- The turning closure of a 50 mm water valve; 4,000 a year.
- Heights are from the pipe axis, along the turning axis.
- Rubber seat: 50 mm bore with 6.5 mm of rubber behind it; flats at ±23 mm with 8.5 mm behind them. It needs a squeeze of roughly a tenth, all round and at every angle of the hubs.
- Upper stem: 9.94 mm square from 8.5 to 21 mm, then running out to 13.97 mm round by 26.5 mm. It drives the disc.
- Lower stem: 13.97 mm round, its end at -11.5 mm. It only locates.
- Bearings begin at ±32 mm.
- Loads: 16 bar on the shut face, 3.3 kN in all; 54 N m in misuse.
- Open, at least half of the bore's area must stay clear.
- Wetted by treated water up to 100 °C.

The stems need thick hubs but the flow wants a thin plate, so the disc swells from 10 mm at its centre to 20.6 mm at the hubs. Open, it and the seat's flats block about 840 of 1,963 mm², leaving about 57 % clear.

Investment casting in 316 stainless gives this shape with little machining. The rim is then ground to a 51.4 mm sphere about the stem holes, for 0.7 mm of squeeze, and its R1.2 edges are polished so that they wipe the rubber without cutting it. The hub faces at ±24 mm press 1 mm into the flats.

A 10 mm square is broached in the upper hub. Its 10.5 mm pilot runs 2.5 mm deeper to hold the chips. The square sees about 165 MPa at 54 N m, against a yield of 205. With the supports taken at the bearings' near edges, pressure bends the middle to about 90 MPa.

The model, in FreeCAD:

```python
"""Disc."""

from math import radians, tan
import FreeCAD as App
import Part
from FreeCAD import Vector

disc_r, disc_flat = 25.7, 24  # larger than the seat, which they squeeze by 11 to 12 per cent
rim_r = 1.2  # polished edges of the sealing rim
disc_x = (0, 5, 9, 13, 18, 28)
disc_rows = {  # height: half thickness at each disc_x
    0: (5, 4.8, 4.3, 3.6, 2.9, 1.3),
    5: (6.6, 6, 4.7, 3.6, 2.8, 1.2),
    10: (9, 7.8, 5.4, 3.4, 2.5, 1.2),
    15: (10.1, 8.8, 5.8, 3.1, 2.1, 1.2),
    20: (10.3, 9, 6, 2.8, 1.7, 1.2),
    27: (10.3, 9, 6, 2.6, 1.5, 1.2),
}
socket_d, spigot_z = 14, -10.5  # bore of the bearings and of the disc's lower hub, and the floor of that hole
square, square_z = 10, 8  # drive socket of the disc and its floor
chip_d, chip_z = 10.5, 5.5  # pilot hole, which leaves room for the broach's chips
mouth_d, mouth_z = 14.2, 20.3  # leads the stem into the square and clears its ramps


def blind(d, depth):
    """A hole along -z that ends in a 140 degree drill point."""
    profile = Part.makePolygon([
        Vector(0, 0, 0),
        Vector(d / 2, 0, 0),
        Vector(d / 2, 0, -depth),
        Vector(0, 0, -depth - d / 2 * tan(radians(20))),
        Vector(0, 0, 0),
    ])
    return Part.Face(profile).revolve(Vector(0, 0, 0), Vector(0, 0, 1), 360)


def spline(points):
    curve = Part.BSplineCurve()
    curve.interpolate(points)
    return curve.toShape()


def disc_blank():
    """A thin plate that swells into a hub at each end."""
    sections = []
    for z in sorted({*disc_rows, *(-z for z in disc_rows)}):
        half = list(zip(disc_x, disc_rows[abs(z)]))
        outline = [(-x, y) for x, y in half[:0:-1]] + half
        crest = [Vector(x, y, z) for x, y in outline]
        back = [Vector(x, -y, z) for x, y in outline]
        sections.append(Part.Wire([
            spline(crest),
            Part.makeLine(crest[-1], back[-1]),
            spline(back),
            Part.makeLine(back[0], crest[0]),
        ]))
    return Part.makeLoft(sections, True, False, False, 8)


def disc_lens():
    """The blank cut to a sphere with rounded edges and to its two hub faces."""
    ball = Part.makeSphere(disc_r).rotated(Vector(0, 0, 0), Vector(0, 0, 1), 90)
    lens = disc_blank().common(ball)
    rim = [e for e in lens.Edges if not e.Degenerated and isinstance(e.Curve, Part.BSplineCurve)]
    slab = Part.makeBox(
        3 * disc_r, 3 * disc_r, 2 * disc_flat, Vector(-1.5 * disc_r, -1.5 * disc_r, -disc_flat)
    )
    return lens.makeFillet(rim_r, rim).common(slab)


def make_disc():
    disc = disc_lens()
    disc = disc.cut(blind(chip_d, disc_flat - chip_z).translated(Vector(0, 0, disc_flat)))
    disc = disc.cut(blind(mouth_d, disc_flat - mouth_z).translated(Vector(0, 0, disc_flat)))
    disc = disc.cut(
        Part.makeBox(square, square, disc_flat - square_z, Vector(-square / 2, -square / 2, square_z))
    )
    for d, z in ((socket_d, spigot_z), (socket_d - 0.2, spigot_z + 0.5)):  # reamed for the lower stem
        disc = disc.cut(Part.makeCylinder(d / 2, disc_r, Vector(0, 0, z), Vector(0, 0, -1)))
    return disc


result = make_disc()
Part.show(result)
```
